- A square carbon rod ties two feet of a small drone together. This part holds one end of the rod down in its foot, and must come off for repairs.
- Datum: the axis of the foot's single 1.7 mm screw, at the level of the rod's top face.
- Rod: 3 x 3, its end 2.4 from the screw, running away from it.
- The foot's seat is 5.6 wide, lies 0.2 below the rod's top and ends 7.3 from the screw. Beyond it the rod is free on both sides.
- A rib in the foot hooks 0.7 into a notch under the rod, 5.4 from the screw. It takes the pull along the rod, about 5 N in a landing on one foot; the rod must not lift off it.
- Wet grass, -10 to 50 °C.
- 40,000 a year.

The hook already takes the 5 N pull, so the clip only has to press the rod down. It is a plate 13.9 x 5.6 mm and 1.4 mm thick. Because the rod stands 0.2 mm proud of its seat, the screw bends the plate onto the rod before it meets the foot. Unfilled nylon takes that bend without cracking.

One screw alone would let the plate swing aside. At its far end, past the foot's seat, two cheeks therefore straddle the rod with a 3.1 mm slot. They reach 2.8 mm down, just short of the rod's underside, and start 7.6 mm from the screw, clear of the seat.

The mould parts through the plate and needs no slide.

CAD program (CadQuery, mm):

```python
"""Leg clip. Drawn about its screw; its plate bears on the cross rod at z = 0 and its saddle straddles it."""

import cadquery as cq

CLEAR = 1.9
GLUE = 0.1
ROD = 3
CHANNEL_W = 5.6
CLIP_SCREW_X = 62.4
CLIP_FROM = 51
CLIP_T = 1.4


reach = CLIP_SCREW_X - CLIP_FROM
saddle = (
    cq.Workplane("XY", origin=(1.9 - reach, 0, 0))
    .rect(3.8, CHANNEL_W)
    .extrude(-ROD + 0.2)
    .edges("|Z")
    .fillet(1)
    .cut(cq.Workplane("XY", origin=(1.9 - reach, 0, 0)).rect(4, ROD + GLUE).extrude(-ROD + 0.2))
)
clip = (
    cq.Workplane("XY")
    .moveTo(1.25 - reach / 2, 0)
    .rect(reach + 2.5, CHANNEL_W)
    .extrude(CLIP_T)
    .edges("|Z")
    .fillet(1)
    .faces(">Z")
    .workplane(origin=(0, 0, 0))
    .hole(CLEAR)
    .union(saddle)
)

result = clip
```
